Background: a tile cutter's bed is an aluminium section with sawn ends. Each end needs a cover that is also the tool's foot.

Datum: floor level, below the bed's end face, on the centreline.
- The bed is 182 mm wide. Its underside must sit 6.5 mm above the floor, and its deck is at 29 mm.
- Underneath, along each side, runs a flange 16 mm wide and 2.6 mm thick, with a 2.8 mm pilot hole 7 mm in from the end and 82 mm off the centreline.
- A tile stop, 184 mm wide, stands on the deck from 46 mm in.
- One end can carry 400 N: hand force, half the tool and half a large tile.
- It gets knocked against door frames and stands in wet grit.
- No sawn corner may stay exposed at the sides.

Yearly need: 20,000.

An injection moulding in ABS gives cover and foot in one piece, and takes knocks without denting.

It is a U that wraps the bed's end, with 0.2 mm of play per side. Its arms reach 43 mm back, short of the tile stop. The end wall is 3.6 mm thick and the arms about 3.1 mm. Seven horizontal bands, 4.5 mm high and the lowest 5 mm, with grooves 1.1 mm deep, hide scuffs; along the arms they run with the mould's pull. Draft is 0.7 to 0.8 degrees, 0.55 on the tabs and none under the short lugs.

Inside each arm a 2.5 mm tab lies under the bed's flange and carries it, 200 N per tab. Its inner edge turns down into a leg that ends just clear of the floor and props the tab if it bends. A 4.2 mm hole in the tab passes a 3.5 mm tapping screw; it lies across the mould's pull, so it is drilled after moulding. Small lugs close the inside corners just above the deck.

Draft lifts the cap's underside by 0.66 mm from the arms' ends to the end wall, and the tabs slope too. With the arms' ends drawn at floor level, the bed would be at about 6 mm, not 6.5 mm, once the cap settles on the floor. The arms, end wall and legs therefore reach 0.5 mm further down: the arms' ends are drawn 0.5 mm below the datum, and the settled cap holds the bed at 6.5 mm.

CAD program (CadQuery, mm):

```python
"""End cap."""

import cadquery as cq
from math import radians, tan

SIDES = (-1, 1)
BASE_HALF = 91
BASE_Z = 6.5
DECK_Z = 29
CAP_HALF, CAP_L, CAP_WALL, CAP_PLAY, CAP_DRAFT = 95, 47, 3.6, 0.2, 0.8
CAP_RIBS, CAP_RIB_H, CAP_RIB_DEEP, CAP_LUG = 7, 4.5, 1.1, 6
CAP_TAB = 15
CAP_TAB_T = 2.5
CAP_TAB_DRAFT = 0.55
CAP_SCREW = (7, 82)
CAP_HOLE = 4.2
CAP_DROP = 0.5  # the arms' ends start below the datum, as the drafted underside tips flat onto the floor

CAP_H, CAP_MOUTH = CAP_RIBS * CAP_RIB_H, CAP_WALL - CAP_L
CAP_LEAN, CAP_INSIDE = CAP_L * tan(radians(CAP_DRAFT)), BASE_HALF + CAP_PLAY
CAP_ROOM = [(0, -CAP_INSIDE), (0, CAP_INSIDE), (-CAP_L, CAP_INSIDE + CAP_LEAN), (-CAP_L, -CAP_INSIDE - CAP_LEAN)]


def cap_moulding():
    """Its origin is on the floor, under the base's end; the base lies toward -x."""
    plan = [(-CAP_L, -CAP_HALF), (CAP_WALL, CAP_LEAN - CAP_HALF), (CAP_WALL, CAP_HALF - CAP_LEAN), (-CAP_L, CAP_HALF)]
    side_view = [(CAP_MOUTH, -CAP_DROP), (CAP_WALL, CAP_LEAN - CAP_DROP), (CAP_WALL, CAP_H - CAP_LEAN), (CAP_MOUTH, CAP_H)]
    edge, leg, under = CAP_INSIDE + 1, CAP_INSIDE + 1 - CAP_TAB, BASE_Z - CAP_TAB_T
    rib = (
        cq.Workplane("XY")
        .polyline(plan).close()
        .extrude(CAP_RIB_H)
        .edges("|Z").edges(">X").fillet(3)
        .faces("|Z").edges().chamfer(CAP_RIB_DEEP)
    )
    cap = rib.union(rib.translate((0, 0, -CAP_DROP)))  # the lowest band is higher by the drop
    for k in range(1, CAP_RIBS):
        cap = cap.union(rib.translate((0, 0, k * CAP_RIB_H)))
    cap = cap.cut(cq.Workplane("XY").polyline(CAP_ROOM).close().extrude(CAP_H, both=True))

    # it carries the base and takes a screw
    tab = (
        cq.Workplane("ZY")
        .polyline([
            (under, -edge),
            (BASE_Z, -edge),
            (BASE_Z, CAP_TAB_T - leg),
            (CAP_LEAN - CAP_DROP, CAP_TAB_T - leg),
            (CAP_LEAN - CAP_DROP, -leg),
            (under, -leg),
        ])
        .close()
        .extrude(CAP_TAB, taper=CAP_TAB_DRAFT)
    )
    lug = (
        cq.Workplane("XY", origin=(0, 0, DECK_Z + CAP_PLAY))
        .polyline([(0, -CAP_INSIDE - 0.5), (-CAP_LUG, -CAP_INSIDE - 0.5), (0, CAP_LUG - CAP_INSIDE)])
        .close()
        .extrude(CAP_RIB_H)
    )
    for part in (tab, lug):
        cap = cap.union(part).union(part.mirror("XZ"))

    return cap.intersect(
        cq.Workplane("XZ").polyline(side_view).close().extrude(CAP_HALF + 1, both=True)
    )


screw_holes = (
    cq.Workplane("XY")
    .pushPoints([(-CAP_SCREW[0], side * CAP_SCREW[1]) for side in SIDES])
    .circle(CAP_HOLE / 2)
    .extrude(BASE_Z)
)

result = cap_moulding().cut(screw_holes)
```
